Holds a hobby servo on its side as a robot arm's joint. Each robot has two: the shoulder's stands on another servo's horn, the elbow's carries the gripper. 6,000 a year.

Datum: x along the case from its middle, y along the output from the ears' seating face.
- Servo: case 40.4 x 20, reaching to y = -26.7; output at x = 10.1; M3 ear holes at x = ±24.75, 5 mm above and below its axis. It drops in from above.
- Horn below: vertical axis at x = -10.1, y = 0; four M3 holes on a 14 circle; centre screw head 5.6 wide, 2.4 high. Its button heads are 1.65 high.
- Gripper: two M3 screws at x = -15.05, y = -4.95 and -14.85.
- Behind, on the output's axis, a bearing's inner ring needs a fixed M3 seat at y = -32.9.
- The arm sweeps past at y = -34.1, and beyond 45 mm from the output's axis.
- Controller: as the shoulder's cradle turns with the horn below, its ear end at -x passes the controller's headers. They stand 26 mm from the horn's axis and reach 3 mm above the horn's face.
- Torque: 1 N m.

One bent sheet can give all four faces: a floor for horn or gripper, two tabs for the ears and a back wall for the bearing. At 6,000 a year a progressive die makes it from 1.9 mm 5052 aluminium, which bends well.

The servo's axis lies 13.7 mm above the floor's underside: 1.9 mm of sheet, 1.8 mm for the button heads and half the case. The horn's centre screw passes through a 6.5 mm hole.

The tabs stand 41.2 mm apart, so the case drops in with 0.4 mm at each end. The back wall's outer face is at y = -31.8, leaving 2.3 mm to the arm. A 4.2 mm hole in it takes a pressed-in standoff, 3 mm long, whose outer end is the bearing's seat.

The full 1 N m bends the floor at the row of horn and gripper holes, where about 28 mm of width remains: 1,000 / 17 mm³ = 59 MPa. The farthest corner is 41.6 mm from the output, inside the arm's sweep.

The floor's corner at x = -29.2, y = -18 is rounded to 5 mm. It reaches 24.2 mm from the horn's axis and so clears the controller's headers by 1.8 mm; a square one would reach 26.2 mm and strike them.

The part in CadQuery (millimetres):

```python
"""Servo cradle. x runs along the servo's case, y along its output; its ears lie on the tabs at y = 0."""

import math
import cadquery as cq

M3_CLEAR = 3.4
CLINCH_D = 4.2
CLINCH_L = 3
CASE_W = 20
OUTPUT_OFF = 10.1
EAR_PITCH = 49.5
EAR_SPREAD = 10
HORN_TOP = 17.1
HORN_RING = 7
SHEET_T, SHEET_R = 1.9, 1.9  # the stock sheet next to 2 mm
PATTERN_HOLE = 3.2
U_SPAN = 55
BEARING_W = 4
BEARING_FLANGE_T = 0.9
SERVO_LIFT = 1.8  # room for screw heads under the servo
CRADLE_AXIS = SHEET_T + SERVO_LIFT + CASE_W / 2
CRADLE_L, CRADLE_H, WALL_L, TAB_IN, CRADLE_CORNER = 58.4, 25, 41, 20.6, 3
WING_Y, WING_CORNER, TONGUE_Y, HORN_SCREW_HOLE = -18, 5, 10, 6.5  # the wing's corner passes the controller's headers
U_MIDDLE = HORN_TOP + SHEET_T - U_SPAN / 2  # along the servo's axis
BEARING_Y = U_MIDDLE - U_SPAN / 2 - BEARING_FLANGE_T  # the flange's outer face
WALL_Y = BEARING_Y + BEARING_W + CLINCH_L - SHEET_T  # the back wall's outer face; the inner ring bears on a standoff that is clinched into it
DIAGONAL = HORN_RING * math.sqrt(0.5)
BRACKET_SCREWS = [(-OUTPUT_OFF - DIAGONAL, -k * DIAGONAL) for k in (1, 3)]


def rounded_plate(corners, thickness):
    """A plate through (x, y) or (x, y, corner radius)."""
    plate = cq.Workplane("XY").polyline([c[:2] for c in corners]).close().extrude(thickness)
    for x, y, r in (c for c in corners if len(c) == 3):
        corner = cq.selectors.NearestToPointSelector((x, y, thickness / 2))
        plate = plate.edges("|Z").edges(corner).fillet(r)
    return plate


def angle_section(workplane, foot, upright, t, r):
    """A bent angle with its outer corner at the origin, the foot along -x and the upright along +y."""
    return (
        workplane.moveTo(-foot, 0)
        .lineTo(-r - t, 0)
        .tangentArcPoint((0, r + t), relative=False)
        .lineTo(0, upright)
        .lineTo(-t, upright)
        .lineTo(-t, t + r)
        .tangentArcPoint((-t - r, t), relative=False)
        .lineTo(-foot, t)
        .close()
    )


tab = CRADLE_L / 2 - TAB_IN
half = [(WALL_L / 2, WALL_Y + SHEET_T + SHEET_R), (WALL_L / 2, WING_Y, 1), (CRADLE_L / 2, WING_Y, WING_CORNER), (CRADLE_L / 2, -SHEET_T - SHEET_R),
        (TAB_IN, -SHEET_T - SHEET_R), (TAB_IN, -3 * SHEET_T, 0.9), (TAB_IN - SHEET_T, -3 * SHEET_T, 0.9), (TAB_IN - SHEET_T, TONGUE_Y, CRADLE_CORNER)]
cradle = rounded_plate(half + [(-x, *rest) for x, *rest in half[::-1]], SHEET_T)
cradle = cradle.cut(
    cq.Workplane("XY", origin=(-OUTPUT_OFF, 0, 0))
    .circle(HORN_SCREW_HOLE / 2)
    .polarArray(HORN_RING, 45, 360, 4)
    .circle(PATTERN_HOLE / 2)
    .extrude(SHEET_T)
)
cradle = cradle.cut(
    cq.Workplane("XY").pushPoints([BRACKET_SCREWS[1]]).circle(PATTERN_HOLE / 2).extrude(SHEET_T)
)

bent = (SHEET_T + SHEET_R + 1, CRADLE_H, SHEET_T, SHEET_R)
wall_plane = cq.Plane(origin=(0, WALL_Y, 0), xDir=(0, -1, 0), normal=(-1, 0, 0))
cradle = cradle.union(angle_section(cq.Workplane(wall_plane), *bent).extrude(WALL_L / 2, both=True))
for x in (-TAB_IN - tab / 2, TAB_IN + tab / 2):
    ear = angle_section(cq.Workplane("YZ", origin=(x, 0, 0)), *bent).extrude(tab / 2, both=True)
    cradle = cradle.union(ear)
cradle = cradle.edges("|Y").edges(">Z").fillet(CRADLE_CORNER)

cradle = cradle.cut(
    cq.Workplane("XZ", origin=(0, 0, CRADLE_AXIS))
    .rarray(EAR_PITCH, EAR_SPREAD, 2, 2)
    .circle(M3_CLEAR / 2)
    .extrude(SHEET_T)
)
for x, middle_hole in ((-OUTPUT_OFF, PATTERN_HOLE), (OUTPUT_OFF, CLINCH_D)):  # the clinch hole is for the pivot's standoff
    cradle = cradle.cut(
        cq.Workplane("XZ", origin=(x, WALL_Y, CRADLE_AXIS))
        .circle(middle_hole / 2)
        .polarArray(HORN_RING, 0, 360, 4)
        .circle(PATTERN_HOLE / 2)
        .extrude(-SHEET_T)
    )

result = cradle
```
